Two parallel links in a hand-tilted lifter need cross pins that hold them rigidly at a fixed distance. One design should serve three places: the upper pivot, the lower pivot, and a stop between them.

Datum is the middle plane between the links.
- Links: 8 mm steel plates with inner faces at ±16 mm and 16 mm holes.
- At the pivots the pin turns in two dry, lined bushes of 25 mm bore. The outer faces of their flanges lie at ±15.8 mm.
- At the upper pivot a hand grip screws into one end. Its M10 stud reaches 19 mm in from the link's outer face, and its first 3 mm have no thread.

A pivot carries up to 8 kN, shared by both links. The stop takes about 2 kN at its middle. Motion is slow and occasional, outdoors. The links must come off for service. 1,200 pins a year.

The links have to clamp solidly while the bushes stay free, so the pin sets the distance itself. Its 24.95 mm body ends in shoulders 32 mm apart, which leaves 0.2 mm beside each bush flange. A 15.97 mm spigot at each end locates the link. It is 7.5 mm long, so it ends 0.5 mm inside the 8 mm plate and a bolt's flange presses on the link, not on the pin.

The grip fixes the thread at M10, so the other ends take M10 bolts too. An 11 mm counterbore, 4 mm deep, clears the plain shank under the bolts' flanges, which would otherwise jam before the link is tight. The tapping drills go 26 mm deep into a 47 mm pin and meet in the middle.

The weakest section is the threaded spigot at the shoulder: 4 kN over 122 mm² is 33 MPa of shear. 42CrMo4 carries that easily. The pin is turned from bar, and the body is ground for the bushes.

CAD program (build123d, mm):

```python
"""Tilt pin."""

from build123d import *

SHORT_X = 16
TILT_PIN_D = 24.95
SPIGOT_D = 15.97
SPIGOT_L = 7.5
M10_TAPPED, M10_DRILLED = 22, 26  # for M10 x 20
RUN_OUT_D, RUN_OUT_L = 11, 4  # counterbore in the pins' ends, clears the plain shank under the bolt's flange
BOLT_D = 10  # thread, major diameter
BOLT_PITCH = 1.5  # thread pitch, coarse
DOWN = (Align.CENTER, Align.CENTER, Align.MAX)
RIGHT, LEFT, BACK, FRONT, TOP, BOTTOM = (Vector(v) for v in ((1, 0, 0), (-1, 0, 0), (0, 1, 0), (0, -1, 0), (0, 0, 1), (0, 0, -1)))
SIDES = (-1, 1)


def section(*points):
    """Half section to revolve about z, from points (diameter, z) or (diameter, z, chamfer)."""
    corners = [Vector(p[0] / 2, p[1]) for p in points]
    outline = []
    for k, (point, corner) in enumerate(zip(points, corners)):
        neighbours = corners[k - 1], corners[(k + 1) % len(corners)]
        outline += [corner + (n - corner).normalized() * point[2] for n in neighbours] if len(point) > 2 else [corner]
    return Plane.XZ * Face(Wire.make_polygon(outline))


def tapped(d, core, thread, depth):
    """A blind tapped hole, from the current places down."""
    Cylinder(d / 2, thread, align=DOWN, mode=Mode.SUBTRACT)
    Cylinder(core / 2, depth, align=DOWN, mode=Mode.SUBTRACT)


def drilled(d, depth):
    Cylinder(d / 2, depth, align=DOWN, mode=Mode.SUBTRACT)


def facing(point, way):
    """A place on a face of a piece, with z out of the face."""
    return Plane(point, z_dir=way).location


shoulder = SHORT_X

end = shoulder + SPIGOT_L
with BuildPart() as pin:
    revolve(section((0, -end), (SPIGOT_D, -end, 0.5), (SPIGOT_D, -shoulder), (TILT_PIN_D, -shoulder, 0.8), (TILT_PIN_D, shoulder, 0.8), (SPIGOT_D, shoulder), (SPIGOT_D, end, 0.5), (0, end)), Axis.Z)
    with Locations(*[facing((0, 0, side * end), TOP * side) for side in SIDES]):
        tapped(BOLT_D, BOLT_D - BOLT_PITCH, M10_TAPPED, M10_DRILLED)
        drilled(RUN_OUT_D, RUN_OUT_L)

result = pin.part
```
